A robot's cables rise through the middle of its swing axis, and this part keeps them apart from the oil bath and from a hollow shaft that turns round them at up to 600 rpm. Heights count upward from the flat underside of the base's floor: there the floor has a 110 mm bore, an O-ring groove round it of 118 mm outer diameter and four M6 threads on a 134 mm circle; that shaft and the reducer round it leave a bore of 114 mm from 26 to 191 mm; and a lip seal for a 110 mm shaft sits at 232 to 244 mm, swinging ±170° at 100°/s. The part stands still and holds a bundle of 34 mm that twists with the swing. Yearly need: 1,500.

The tube hangs from a flange under the floor and reaches up into the lip seal. I turn it from C45 hollow bar, which gives the lip a smooth steel surface and saves drilling out the bore. Blackening protects the surface and adds almost no size.

The outside is 109.8 mm. That slides into the 110 mm bore and leaves 2.1 mm all round to the turning shaft. A bore of 100 mm leaves a wall of 4.9 mm and lets the 34 mm bundle twist freely.

The flange is 150 mm across and 6 mm thick, with four 6.6 mm holes. It covers the O-ring groove, so the oil is shut in at the bottom. Above the seat the tube is 243 mm long and passes right under the seal's lip. The seal is pushed down over the top with its lip first, and a 1.5 mm chamfer would be too steep and too short for that: at 45° it takes only 3 mm off the diameter, and can cut the lip or fold it back. So the top has a smooth taper at 30° to the axis, 4.6 mm long, down to 104.5 mm, which takes off 5.3 mm. It starts at 238.4 mm, and the lip, in the lower half of the seal, still runs on the full diameter.

The part in FreeCAD (millimetres):

```python
"""Cable tube. z = 0 is the flange's underside, 6 mm below the underside of the base's floor."""

import FreeCAD as App
import Part
from FreeCAD import Vector
from math import cos, radians, sin

PILOT_PLAY = 0.2  # off pilots that centre no gear or bearing
LEAD = 1.5  # lead-in chamfer
CLEAR = {3: 3.4, 4: 4.5, 5: 5.5, 6: 6.6, 8: 9, 10: 11, 12: 13.5, 16: 17.5, 24: 28}


def polar(r, angle):
    return r * cos(radians(angle)), r * sin(radians(angle))


def evenly(count, first=0):
    return tuple(first + 360 * k / count for k in range(count))


def ring(circle, angles):
    """Points of a bolt circle."""
    return [Vector(*polar(circle / 2, a), 0) for a in angles]


def turned(profile):
    """A body of revolution from corners (radius, height)."""
    points = [Vector(r, 0, z) for r, z in profile]
    face = Part.Face(Part.makePolygon(points + points[:1]))
    return face.revolve(Vector(0, 0, 0), Vector(0, 0, 1), 360)


CABLE_TUBE_D = 110
SEAL_TAPER, SEAL_TAPER_D = 4.6, 104.5  # length and small end: 30 degrees to the axis, free of burrs, for the seal's lip
CABLE_TUBE = [
    (150 / 2 - LEAD, 0),
    (150 / 2, LEAD),
    (150 / 2, 6 - LEAD),
    (150 / 2 - LEAD, 6),
    ((CABLE_TUBE_D - PILOT_PLAY) / 2, 6),
    ((CABLE_TUBE_D - PILOT_PLAY) / 2, 249 - SEAL_TAPER),  # in place of the top's outer chamfer
    (SEAL_TAPER_D / 2, 249),
    (100 / 2 + LEAD, 249),
    (100 / 2, 249 - LEAD),
    (100 / 2, LEAD),
    (100 / 2 + LEAD, 0),
]
CABLE_TUBE_FLANGE = [Part.makeCylinder(CLEAR[6] / 2, 7, p) for p in ring(134, evenly(4, 45))]

result = turned(CABLE_TUBE).cut(CABLE_TUBE_FLANGE)
Part.show(result)
```
